A six-legged hydraulic test platform needs a base that ties its three lower joint blocks together and clamps them to a slotted iron floor. Measured from the base's centre, the blocks sit 120° apart on level seats 250 mm wide, from radius 613 to 713 mm; each takes six M12 screws and two 10 mm locating pins. In line with each block, an oil manifold 150 mm wide hangs on an upright face at radius 800 mm, by two M12 screws 100 mm apart and 38 mm above the floor. An oil distributor, 280 by 125 mm, is bolted to the floor inside the base and reaches up to 228 mm from the base's centre. Floor slots for M20 screws run both ways every 250 mm; the base is turned 30° to them, and its centre lies 111 mm from one slot and 55 mm from a crossing one. Each leg pushes with up to 25.1 kN and pulls with 12.8 kN, two legs to a block. Four bases are needed a year, for an indoor hall with oil mist.

The three seats must stay true to one another, so I make the base in one piece, with no joints between them. It is flame-cut from S355 plate, stress-relieved before machining, then faced on both sides to 72 mm.

The middle carries nothing, and the distributor needs that place on the floor, so it is cut out. The window's three long sides lie 270 mm from the centre, which clears the distributor by at least 42 mm. What remains is a three-cornered ring with beams 100 mm wide and 40 mm radii in the window's corners. Two legs pushing at once press their corner outward with about 20 kN. That puts 11.4 kN into each beam, or 11,400/7,200 = 1.6 MPa, so the ring hardly stretches.

A tongue 150 mm wide runs out to radius 800 mm at each corner and gives the manifold its milled end face. Six 22 mm holes, two on each side of the ring, lie where floor slots pass underneath, clear of the crossings where a slot nut would lose its hold. Flame-cut rims get a 1 mm chamfer.

CAD program (FreeCAD, mm):

```python
"""Base. A three-cornered ring, milled flat on both sides; a tongue at each corner carries a manifold on its milled end."""

import math
import FreeCAD as App
import Part
from FreeCAD import Vector

Y = Vector(0, 1, 0)
Z = Vector(0, 0, 1)
DOWN = Vector(0, 0, -1)
THIRDS, HANDS = (0, 120, 240), (1, -1)
COS30 = math.cos(math.radians(30))

M12 = (12, 1.75, 10.2)  # diameter, pitch, tap drill
DRILL_POINT = 118
PLATE_BREAK = 1

SLOT_PITCH = 250
SLOT_NECK = 28
SLOT_NUT = 44
BED_SQUARES = 9
BED = BED_SQUARES * SLOT_PITCH
SLOT_LINES = [SLOT_PITCH * k - BED / 2 for k in range(1, BED_SQUARES)]
FLOOR_TURN, RIG_ON_FLOOR = -30, (-14, 180)
BASE_T, BASE_BEAM_Y, BASE_BEAM_W, BASE_CORNER_IN, BASE_TONGUE_R, BASE_TONGUE_W, BASE_FILLET = 72, 320, 100, 440, 800, 150, 40
BLOCK_W = 250
BLOCK_D = 100
PAIR, BLOCK_GAP = 66, 58  # half the spacing of a pair of joints; joint centre to block
LOWER_R = 555
BLOCK_SCREWS = [(x, -y) for x in (-112, 0, 112) for y in (35, 80)]
BLOCK_DOWELS = [(PAIR * k, -58) for k in HANDS]
DOWEL_D = 10
MANIFOLD_Z = 20
MANIFOLD_BOLT = (50, 18)


def turned(v, angle):
    return App.Rotation(Z, angle).multVec(Vector(*v))


def slots_under(a, b):
    """Where floor slots pass under the line from a to b, clear of their crossings."""
    p, q = [turned(v, -FLOOR_TURN) + Vector(*RIG_ON_FLOOR) for v in (a, b)]
    shares = []
    for (p0, p1), (q0, q1) in (((p.x, p.y), (q.x, q.y)), ((p.y, p.x), (q.y, q.x))):
        for slot in SLOT_LINES if abs(q0 - p0) > 1 else ():
            share = (slot - p0) / (q0 - p0)
            if 0 <= share <= 1 and min(abs(p1 + share * (q1 - p1) - other) for other in SLOT_LINES) > SLOT_NECK / 2 + SLOT_NUT / 2:
                shares.append(share)
    return [a + (b - a) * share for share in sorted(shares)]


def drilled(at, along, d, depth):
    """A hole that enters at a point; depth is that of its full diameter."""
    point = d / 2 / math.tan(math.radians(DRILL_POINT / 2))
    return [
        Part.makeCylinder(d / 2, depth, at, along),
        Part.makeCone(d / 2, 0, point, at + along * depth, along),
    ]


def tapped(at, along, thread, length):
    d, pitch, core = thread
    depth = round(length + 2.5 * pitch)
    return [Part.makeCylinder(d / 2, length, at, along)] + drilled(at, along, core, depth)


def dowelled(at, along, d, depth, sink):
    """A dowel hole with a countersink of diameter sink."""
    return [Part.makeCone(sink / 2, d / 2, (sink - d) / 2, at, along)] + drilled(at, along, d, depth)


def plate(points, thickness):
    return Part.Face(Part.makePolygon(points + points[:1])).extrude(Z * thickness)


BASE_BOLTS = [spot for a in THIRDS for row in [slots_under(turned((-380, -BASE_BEAM_Y), a), turned((380, -BASE_BEAM_Y), a))] for spot in (row[0], row[-1])]
BASE_HALF = [(BLOCK_W / 2, -LOWER_R - BLOCK_GAP - BLOCK_D), (BLOCK_W / 2, BLOCK_W * COS30 - 2 * BASE_BEAM_Y - BASE_BEAM_W)]
BASE_CORNER = [(-x, y) for x, y in reversed(BASE_HALF)] + [(-BASE_TONGUE_W / 2, BASE_HALF[0][1] - 25), (-BASE_TONGUE_W / 2, -BASE_TONGUE_R), (BASE_TONGUE_W / 2, -BASE_TONGUE_R), (BASE_TONGUE_W / 2, BASE_HALF[0][1] - 25)] + BASE_HALF
BASE_OUTLINE = [turned(p, a + 60) for a in THIRDS for p in BASE_CORNER]
BASE_WINDOW_X = (2 * BASE_BEAM_Y - BASE_BEAM_W - BASE_CORNER_IN) / (2 * COS30)
BASE_WINDOW = [turned((k * BASE_WINDOW_X, -BASE_CORNER_IN), a + 60) for a in THIRDS for k in (-1, 1)]
BASE_HOLES = [Part.makeCylinder(22 / 2, BASE_T + 1, Vector(spot.x, spot.y, BASE_T), DOWN) for spot in BASE_BOLTS]
for a in THIRDS:
    for x, y in BLOCK_SCREWS:
        BASE_HOLES += tapped(turned((x, y - LOWER_R - BLOCK_GAP, BASE_T), a + 60), DOWN, M12, 22)
    for x, y in BLOCK_DOWELS:
        BASE_HOLES += dowelled(turned((x, y - LOWER_R - BLOCK_GAP, BASE_T), a + 60), DOWN, DOWEL_D, 14, sink=11)
    for k in HANDS:
        BASE_HOLES += tapped(turned((k * MANIFOLD_BOLT[0], -BASE_TONGUE_R, MANIFOLD_Z + MANIFOLD_BOLT[1]), a + 60), turned(Y, a + 60), M12, 23)


def rims(shape):
    """The edges of the bottom and the top face."""
    return [e for e in shape.Edges if e.CenterOfMass.z < 0.001 or e.CenterOfMass.z > BASE_T - 0.001]


window = plate(BASE_WINDOW, BASE_T)
uprights = [e for e in window.Edges if abs(e.Vertexes[0].Z - e.Vertexes[-1].Z) > 1]
window = window.makeFillet(BASE_FILLET, uprights)

base = plate(BASE_OUTLINE, BASE_T).cut(window)
base = base.makeChamfer(PLATE_BREAK, rims(base))
base = base.cut(BASE_HOLES)

result = base
Part.show(result)
```
